A charging tool's two side plates, whose inner faces are 64 mm apart, have to be joined to a robot flange to ISO 9409-1-50-4-M6: a 31.5 mm pilot, four M6 on a 50 mm circle and a 6 mm dowel on that circle. Each plate has three holes for M4 screws, in a row 7 mm ahead of the flange's face at -28, 0 and 28 mm from its centre, in line with the dowel. The weight of tool and charging cable makes about 9 N m at the flange, plugging in pushes with 140 N, a 4 mm camera cable and two 2 mm air tubes come through its middle, it stands outdoors, and the yearly number is 60. The tool must go back in the same place after a change.

Repeatable fit comes from the flange's own pilot and dowel, so the block copies both: a spigot 31.46 mm across and 4 mm high, and a reamed 6 mm hole. It is milled from 6061 plate in two set-ups, and the holes in its edges are drilled in a jig.

The block is 64 mm wide, to fill the space between the plates, and 76 mm long, which leaves 10 mm from the outer M4 holes' centres to its ends. At 14 mm thick it has those holes in the middle of its edges. The outer screws share 9 N m over 56 mm and two plates, about 80 N each besides a sixth of the push, which an 8.5 mm deep M4 thread takes easily.

The M6 heads are sunk 6.5 mm so that they stay clear of what lies between the plates. A 22 mm bore passes cable and tubes and still leaves a 4.7 mm wall in the spigot.

The part in CadQuery (millimetres):

```python
"""Tool block."""

import cadquery as cq

PILOT_PLAY = 0.04
FLANGE_CIRCLE = 50
FLANGE_PILOT = 31.5
FLANGE_PIN = 6
TOOL_W = 64
BLOCK_H = 76
BLOCK_T = 14
BLOCK_SCREW_AT = 28
METRIC = {3: (0.5, 3.4, 6.5, 5.5), 4: (0.7, 4.5, 8, 7), 5: (0.8, 5.5, 9.5, 8.5), 6: (1, 6.6, 11, 10), 8: (1.25, 9, 14.5, 13),
          10: (1.5, 11, 17.5, 16), 12: (1, 12.5, 20, 18), 16: (1.5, 16.5, 26, 24)}  # the last two are fine threads

SIDE_Y = TOOL_W / 2


def tap(body, plane, points, m, depth):
    pitch = METRIC[m][0]
    side = cq.Workplane(plane)
    return (
        body.copyWorkplane(side).pushPoints(points).hole(m, depth)
        .copyWorkplane(side).pushPoints(points).hole(m - pitch, depth + 2.5 * pitch)
    )


def make_tool_block():
    top = cq.Workplane("XY", origin=(0, 0, BLOCK_T))
    head = (
        cq.Workplane("XY")
        .box(BLOCK_H, TOOL_W, BLOCK_T, centered=(True, True, False))
        .edges("|Z").fillet(2)
        .copyWorkplane(cq.Workplane("XY"))
        .circle((FLANGE_PILOT - PILOT_PLAY) / 2).extrude(-4)
        .copyWorkplane(top)
        .pushPoints([(0, 0)]).hole(22)
        .copyWorkplane(top)
        .polarArray(FLANGE_CIRCLE / 2, 45, 360, 4).cboreHole(METRIC[6][1], METRIC[6][2], 6.5)
        .copyWorkplane(top)
        .pushPoints([(FLANGE_CIRCLE / 2, 0)]).hole(FLANGE_PIN)
    )
    for y in (-SIDE_Y, SIDE_Y):
        plane = cq.Plane(origin=(0, y, BLOCK_T / 2), xDir=(1, 0, 0), normal=(0, y, 0))
        head = tap(head, plane, [(x, 0) for x in (-BLOCK_SCREW_AT, 0, BLOCK_SCREW_AT)], 4, 8.5)
    return head


result = make_tool_block()
```
